The operator's levers and the alarm of a glass lifter stand on this shelf between the two arms of its handle. Positions are x from the centre line and y from the glass, in mm.
- Support: two upright plates, 4.76 thick with centres 167.8 apart, whose top edges are level. The shelf is welded to them and ties them together.
- Two lever valves, 36 x 56 each, at x = ±58, y = 778, with M4 screws 20 before and behind the centre.
- An air distributor: M4 screws at x = ±9, y = 778.
- The alarm box, from y = 510 to 580: 2.9 screws at x = ±20, y = 540.
- All screws come from below.
- The handlebar's near side is at y = 837.
- Sixty a year, for indoor use.

A flat sheet on the plates' top edges holds everything and closes the handle into a stiff frame. It is 3.04 mm mild steel, laser cut, thick enough to weld to the plates without much distortion.

The width is 167.8 mm, so each long edge ends at the middle of a plate's thickness. That leaves a 2.4 mm ledge for a fillet weld from above. Lengthwise it runs from y = 505 to 812: under the whole alarm box at one end, past the lever valves at the other, and 25 mm short of the handlebar.

Six 4.5 mm holes take the M4 screws and two of 3.4 mm the alarm's. All are plain clearance holes, since the units above carry the threads. The corners have a 2 mm radius.

The model, in CadQuery:

```python
"""Deck. Drawn in (x, -depth): depth is the brief's y, from the glass, and the brief's centre line lies at x = MAST_X."""

import cadquery as cq

T3 = 3.04
T5 = 4.76
CLEAR = {3: 3.4, 4: 4.5, 5: 5.5, 6: 6.6, 8: 9, 12: 13}
MAST_X = 87.5
MAST_W = 163
DECK_BACK = 505
DECK_FRONT = 812
STICK_XS = (MAST_X - 58, MAST_X + 58)
STICK_DEPTH = 778
STICK_SCREW_PITCH = 40
ALARM_DEPTH = 580
ALARM_FEET = 40
ALARM_FOOT_Z = 40


STICK_SCREWS = [(x, STICK_DEPTH + s * STICK_SCREW_PITCH / 2) for x in STICK_XS for s in (-1, 1)]
DISTRIBUTOR_SCREWS = [(MAST_X + s * 9, STICK_DEPTH) for s in (-1, 1)]
ALARM_SCREWS = [(MAST_X + s * ALARM_FEET / 2, ALARM_DEPTH - ALARM_FOOT_Z) for s in (-1, 1)]

deck = (
    cq.Workplane("XY")
    .center(MAST_X, -(DECK_BACK + DECK_FRONT) / 2)
    .rect(MAST_W + T5, DECK_FRONT - DECK_BACK)
    .extrude(T3)
    .edges("|Z")
    .fillet(2)
)
screws = (
    cq.Workplane("XY")
    .pushPoints([(x, -depth) for x, depth in STICK_SCREWS + DISTRIBUTOR_SCREWS])
    .circle(CLEAR[4] / 2)
    .extrude(T3)
)
alarm_screws = (
    cq.Workplane("XY")
    .pushPoints([(x, -depth) for x, depth in ALARM_SCREWS])
    .circle(3.4 / 2)
    .extrude(T3)
)

result = deck.cut(screws).cut(alarm_screws)
```
